This part holds one arm of a six-rotor spraying drone in the body, which is two flat plates, 2.5 mm thick and 51 mm apart, with the arm's axis midway. Distances are from the craft's centre, along the arm.

- The arm is an aluminium tube, 40 mm outside with a 1.5 mm wall. Its inner end lies at 94 mm, and a vertical 4.1 mm hole through it at 118 mm must set the rotor upright.
- Both plates have 4.5 mm holes at 98, 118 and 138 mm, 20 mm to each side of the axis.
- The upper plate also has 9 mm driver openings at 104 and 132 mm, 30 mm to one side, and at 118 mm on the axis.
- A 10 mm cable leaves the tube toward the centre.

The rotor lifts with up to 147 N at 815 mm. The arm must come out at a depot with hand tools. Keep inside 155 mm and the arm's 60 degree sector. We need 1,800 a year.

At mid-clamp the rotor's lift makes 147 x 0.697 = 102 N m. Passed to plates whose middles are 53.5 mm apart, that is 1.9 kN in each, so the clamp has to be a web between them as well as a grip.

The section is the same all along, so I extrude it in 6061 and saw it 52 mm long: a 46 mm ring, a 50 x 6 mm flange for each plate, and two 6 mm ears beside a 4 mm slit. Boring to 40.2 mm, 50 mm deep, opens the slit and leaves a 2 mm shoulder that sets the tube's depth. The 34 mm core lets the cable out. With boring alone, the shoulder would still bridge the slit with a piece 2.7 mm thick and 2 mm long, which takes about 1.5 kN to crush (5.4 mm2 at 276 MPa) and would keep the ring from closing on the tube's inner end. So a 3 mm saw, which runs free between the walls of the 4 mm slit, then cuts right through the shoulder as well. Closing from 40.2 mm onto the 40 mm tube takes up only 0.6 mm of that cut.

Six tapped M4 holes in each flange share the 1.9 kN at about 320 N apiece. The ears reach 35 mm out, past the flanges' 25 mm, so a driver comes straight down on the two pinch screws. An M4 cross bolt passes the top flange in a close 4.1 mm hole and threads into the lower one. It clocks the tube and keeps it in if the pinch slackens.

The model, in FreeCAD:

```python
"""Root clamp. Grips 50 mm of the tube, and is the web that hands the arm's 100 N m to the plates as 1.9 kN in their planes.
Here z runs outward along the arm's axis, from 92 mm off the craft's centre, and y is up."""

import FreeCAD as App
import Part
from FreeCAD import Vector

CLEAR = {3: 3.4, 4: 4.5, 5: 5.3}
CLOSE = {3: 3.1, 4: 4.1}  # hole for the cross bolt that clocks the tube
LEAD_IN = 0.5
CLAMP_W, CLAMP_H, CLAMP_WALL, CLAMP_SLIT, CLAMP_SCREW = 50, 51, 6, 4, 20
CLAMP_FROM, CLAMP_L, CLAMP_STOP, CLAMP_D, CLAMP_CORE = 92, 52, 2, 46, 34
CLAMP_SAW = 3  # runs free in the slit, and cuts on through the shoulder
CLAMP_RS = (98, 118, 138)
PINCH_RS = (104, 132)
PINCH_Y = 30
TUBE_D = 40


def lead_in(d, size=LEAD_IN):
    """The countersink at the mouth of a bore that runs down from z = 0."""
    return Part.makeCone(d / 2, d / 2 + size, size, Vector(0, 0, -size))


PINCH_SCREWS, ROOT_PIN = [(r, PINCH_Y) for r in PINCH_RS], (CLAMP_RS[1], 0)
ROOT_BORE = TUBE_D + 0.2
CLAMP_EAR = CLAMP_SLIT / 2 + CLAMP_WALL
FLANGE_SCREWS = [(r, y) for r in CLAMP_RS for y in (-CLAMP_SCREW, CLAMP_SCREW)]


def clamp_extrusion():
    """The extrusion: a ring with a flange for each plate, and two ears, whose slit opens as the ring is bored."""
    ring = Part.makeCylinder(CLAMP_D / 2, CLAMP_L)
    flanges = [
        Part.makeBox(CLAMP_W, CLAMP_WALL, CLAMP_L, Vector(-CLAMP_W / 2, y, 0))
        for y in (-CLAMP_H / 2, CLAMP_H / 2 - CLAMP_WALL)
    ]
    ears = Part.makeBox(PINCH_Y + 5, 2 * CLAMP_EAR, CLAMP_L, Vector(0, -CLAMP_EAR, 0))
    slit = Part.makeBox(CLAMP_W, CLAMP_SLIT, CLAMP_L, Vector(TUBE_D / 2 - 0.3, -CLAMP_SLIT / 2, 0))
    s = ring.multiFuse(flanges + [ears]).removeSplitter().cut(slit)
    # every corner of the section
    corners = [e for e in s.Edges if abs(e.BoundBox.ZLength - CLAMP_L) < 0.01]
    s = s.makeFillet(1, corners)
    return s.cut(Part.makeCylinder(CLAMP_CORE / 2, CLAMP_L))


def on_clamp(spots, side, height=0):
    """Spots given along and across the arm, as points on the clamp's upper (1) or lower (-1) side."""
    return [Vector(y, side * height, r - CLAMP_FROM) for r, y in spots]


clamp = clamp_extrusion()
clamp = clamp.cut(Part.makeCylinder(ROOT_BORE / 2, CLAMP_L - CLAMP_STOP, Vector(0, 0, CLAMP_STOP)))
clamp = clamp.cut(lead_in(ROOT_BORE, 2 * LEAD_IN).translated(Vector(0, 0, CLAMP_L)))
# saw cut through the shoulder, which would hold the ears apart
clamp = clamp.cut(Part.makeBox(CLAMP_W, CLAMP_SAW, 2 * CLAMP_L, Vector(0, -CLAMP_SAW / 2, -CLAMP_L)))
for side in (1, -1):
    for spot in on_clamp(FLANGE_SCREWS, side, CLAMP_H / 2):
        clamp = clamp.cut(Part.makeCylinder(2, CLAMP_WALL, spot, Vector(0, -side, 0)))
    for spots, passage in ((PINCH_SCREWS, CLEAR[4]), ([ROOT_PIN], CLOSE[4])):
        for spot in on_clamp(spots, side):
            radius = (passage if side > 0 else 4) / 2
            clamp = clamp.cut(Part.makeCylinder(radius, CLAMP_H, spot, Vector(0, side, 0)))

result = clamp
Part.show(result)
```
